- Keeps grease in and dust out at a joint between two flat, milled aluminium faces of a small gearbox. Each gearbox has two such joints, and 720 gaskets are needed a year.
- Datum: screw axis at x = 0, y = 0; motor axis at x = 37.6.
- Both faces are 40 mm wide, flat at x = −20 with 8 mm corner chamfers, and round with a 20 mm radius about the motor axis.
- Four M3 screws pull the joint shut, at (−11.5, ±15) and (25, ±16.2). Spigots of 4.95 mm cross it at (−11.5, −15) and (25, 16.2).
- Wires of 1.3 mm pass through: three in a bundle at (−16.3, −5), and two at 16.3 mm from the motor axis, at −35° and −55°.
- The faces are 0.5 mm apart before the screws are tightened.
- No pressure, no liquid.

With only grease and dust to stop, 0.5 mm gasket card is enough. It is cut by laser, which needs no die and makes the small holes in the same pass.

One shape serves both joints, so there is one part to stock. Its outside follows the case. Inside, it is cut back to a rim 2.5 mm wide, which clears the two single wires by 0.55 mm. That alone would not leave the bundle free: three 1.3 mm wires are 2.8 mm across and can reach x = −17.7, 0.2 mm past the rim's edge at −17.5. So a 3.2 mm circle at (−16.3, −5) is cut out as well. It clears the bundle by 0.2 mm, and the rim keeps 2.1 mm there.

Around each screw the rim widens to a land of 3.5 mm radius. Two holes are 5 mm for the spigots, which locate the gasket while the case is closed; the other two are 3.4 mm for the screws. The narrowest strip is 1 mm, beside the spigot holes. That is weak for handling, but it is clamped once the screws are tight.

The model, in build123d:

```python
"""Case gasket."""

from build123d import *

CASE_W = 40
CASE_BACK = 20
CASE_CORNER = 8
CASE_BLEND = 2
CASE_WALL = 2.5
GASKET_T = 0.5
CASE_SCREWS = ((-11.5, -15), (25, 16.2), (-11.5, 15), (25, -16.2))  # the first two have spigots
CASE_BOSS_R = 3.5
ROOM_R = 4.2
PILOT_SEAT_D = 5
M3_CLEAR = 3.4
WIRE_WAY, WIRE_WAY_D = (-16.3, -5), 3.2  # the bundle of three wires passes here, partly within the rim
MODULE = 0.8
MOTOR_TEETH = 15
WHEEL_TEETH = 32
CLUSTER_X = MODULE * (MOTOR_TEETH + WHEEL_TEETH) / 2
MOTOR_X = 2 * CLUSTER_X


def case_outline():
    with BuildSketch() as outline:
        with BuildLine():
            Polyline((MOTOR_X, CASE_W / 2), (-CASE_BACK, CASE_W / 2), (-CASE_BACK, -CASE_W / 2), (MOTOR_X, -CASE_W / 2))
            ThreePointArc((MOTOR_X, -CASE_W / 2), (MOTOR_X + CASE_W / 2, 0), (MOTOR_X, CASE_W / 2))
        make_face()
        chamfer(outline.vertices().group_by(Axis.X)[0], CASE_CORNER)
        fillet([v for v in outline.vertices() if v.X < 0], CASE_BLEND)
    return outline.sketch


def case_room(boss=CASE_BOSS_R):
    """The gasket's opening, inside its rim and the lands around the screws."""
    half, back = CASE_W / 2 - CASE_WALL - ROOM_R, CASE_WALL + ROOM_R - CASE_BACK
    with BuildSketch() as room:
        with BuildLine():
            Polyline((MOTOR_X, half), (back, half), (back, -half), (MOTOR_X, -half))
            ThreePointArc((MOTOR_X, -half), (MOTOR_X + half, 0), (MOTOR_X, half))
        make_face()
        with Locations(*CASE_SCREWS):
            Circle(boss + ROOM_R, mode=Mode.SUBTRACT)
        offset(amount=ROOM_R)
    return room.sketch


with BuildPart() as gasket:
    with BuildSketch():
        add(case_outline())
        add(case_room(), mode=Mode.SUBTRACT)
        with Locations(*CASE_SCREWS[:2]):
            Circle(PILOT_SEAT_D / 2, mode=Mode.SUBTRACT)
        with Locations(*CASE_SCREWS[2:]):
            Circle(M3_CLEAR / 2, mode=Mode.SUBTRACT)
        with Locations(WIRE_WAY):
            Circle(WIRE_WAY_D / 2, mode=Mode.SUBTRACT)
    extrude(amount=GASKET_T)

result = gasket.part
```
